We need the lower shell of a drone's motor pod. Datum: the motor's axis, at the height of the arm's axis; x points outboard.

- Upper shell: meets yours at z 0. It is round, 112 mm across, with a neck that narrows to 40 mm at x -115; wall 1.8 mm; 2.3 mm pilot holes at (-70, ±24).
- Arm: a 35 mm tube along x, entering through the neck. Its clamp reaches z -20.5.
- Controller board: 91 mm across, its underside at z -21.1. It is fitted and plugged in before your shell goes on from below.
- Heat sink: closes the bottom afterwards. It has a 92 mm pilot and a 98 mm rim whose upper face is at z -23.5, and is screwed to posts inside.

Rain, fog and propeller wash, -10 to 35 °C. 360 a year, 240 grey and 120 red. No tooling budget.

The shell keeps rain off the controller and carries nothing else. Without tooling money it is printed in PA12 powder, 1.8 mm thick, and painted in either colour.

The bottom opening is 92.4 mm. The 91 mm board passes through it, so the shell can go on after the plugs are in, and the heat sink's pilot then centres in it. The sink's rim holds the belly up.

At the neck two solid columns take tapping screws into the upper shell. Deep counterbores put the heads 3 mm below the seam, so short screws do. The neck's end closes round the arm with 0.1 mm of play.

A lip 1.1 mm thick stands 2 mm up inside the upper shell, with 0.7 mm of play at the seam, so rain runs past it. The upper neck curves inward, and takes up to 0.3 mm of that play by the lip's top, where the neck meets the round: 0.4 mm is left there for print scatter. A lip with only 0.4 mm at the seam would keep about 0.1 mm there, less than the scatter, and could bind. Water that still gets in leaves through four 3 mm drains at the lowest edge, beside the sink's rim and below the board. The rim covers 1 mm of each, so 2 mm stays open, and the floor lies only 0.6 mm below the board. Water stands 2 to 3 mm high on plastic before it runs off, so it can reach the board's edge: the controller's designer is asked for a conformal coating 0.05 mm thick on the board's edge and both faces, with the sockets masked, before it is fitted.

The part in CadQuery (millimetres):

```python
"""Pod bowl."""

import cadquery as cq

LIP_PLAY, LIP_T, LIP_H = 0.7, 1.1, 2  # the lip stands up inside the upper shell against rain; the neck's inward curve takes up to 0.3 of its play
ARM_D = 35
POD_D, POD_BELLY, POD_WALL, POD_SHOULDER = 112, -23.5, 1.8, -12
NECK_ROWS = [(-115, 20.2, 20), (-95, 24.5, 21.3), (-60, 38, 23), (-15, 52, 23)]  # along, half width, bottom
NECK_SCREWS = [(-70, -24), (-70, 24)]
SINK_D = 98
SINK_PILOT = 92


def seam_lip(skin, wall):
    """The lip of a lower shell whose seam lies at z = 0. skin gives the shell's body, less a wall."""

    def slab(w, bottom, top):
        outline = skin(w).val().intersect(cq.Face.makePlane(400, 400)).Faces()[0]
        solid = cq.Solid.extrudeLinear(outline.translate(cq.Vector(0, 0, bottom)), cq.Vector(0, 0, top - bottom))
        return cq.Workplane(obj=solid)

    root = slab(wall / 2, -LIP_PLAY - LIP_H, -LIP_PLAY)
    outside = slab(wall + LIP_PLAY, -LIP_PLAY, LIP_H)
    inside = slab(wall + LIP_PLAY + LIP_T, -2 * LIP_H, 2 * LIP_H)
    return root.union(outside).cut(inside)


def pod_skin(wall):
    """The lower half of a pod; with a wall, the room inside it."""
    r = POD_D / 2 - wall
    body = (
        cq.Workplane("XZ")
        .moveTo(0, 5)
        .lineTo(r, 5)
        .lineTo(r, POD_SHOULDER)
        .tangentArcPoint((SINK_D / 2 + 1 - wall / 2, POD_BELLY + wall), relative=False)
        .lineTo(0, POD_BELLY + wall)
        .close()
        .revolve(360, (0, 0, 0), (0, 1, 0))
    )
    rows = [
        cq.Workplane("YZ", origin=(x + 2 * wall * (k == 0), 0, 0))
        .ellipse(bottom - wall, wide - wall, rotation_angle=90)
        .val()
        for k, (x, wide, bottom) in enumerate(NECK_ROWS)
    ]
    neck = cq.Workplane(obj=cq.Solid.makeLoft(rows))
    above = cq.Workplane("XY", origin=(0, 0, wall)).rect(400, 200).extrude(60)
    return body.union(neck).cut(above)


def pod_shell():
    posts = cq.Workplane("XY", origin=(0, 0, -30)).pushPoints(NECK_SCREWS).circle(4.5).extrude(60)
    arm = cq.Workplane("YZ", origin=(NECK_ROWS[0][0] - 6, 0, 0)).circle(ARM_D / 2 + 0.1).extrude(12)
    return pod_skin(0).cut(pod_skin(POD_WALL).cut(posts)).cut(arm)


# the lip ends short of the arm
arm_end = cq.Workplane("YZ", origin=(NECK_ROWS[1][0] - 5, 0, 0)).rect(200, 100).extrude(-60)
lip = seam_lip(pod_skin, POD_WALL).cut(arm_end)

floor = cq.Workplane("XY", origin=(0, 0, POD_BELLY - 4))
bowl = pod_shell().union(lip).cut(floor.circle(SINK_PILOT / 2 + 0.2).extrude(8))

# neck screws, from below
bowl = (
    bowl.copyWorkplane(cq.Workplane(cq.Plane((0, 0, -30), (1, 0, 0), (0, 0, -1))))
    .pushPoints(NECK_SCREWS)
    .cboreHole(3.2, 6.2, 27, 40)
)

drains = (
    cq.Workplane("XY", origin=(0, 0, POD_BELLY - 4))
    .polarArray(SINK_D / 2 + 0.5, 45, 360, 4)
    .circle(1.5)
    .extrude(8)
)
bowl = bowl.cut(drains)  # drains, below the board

result = bowl
```
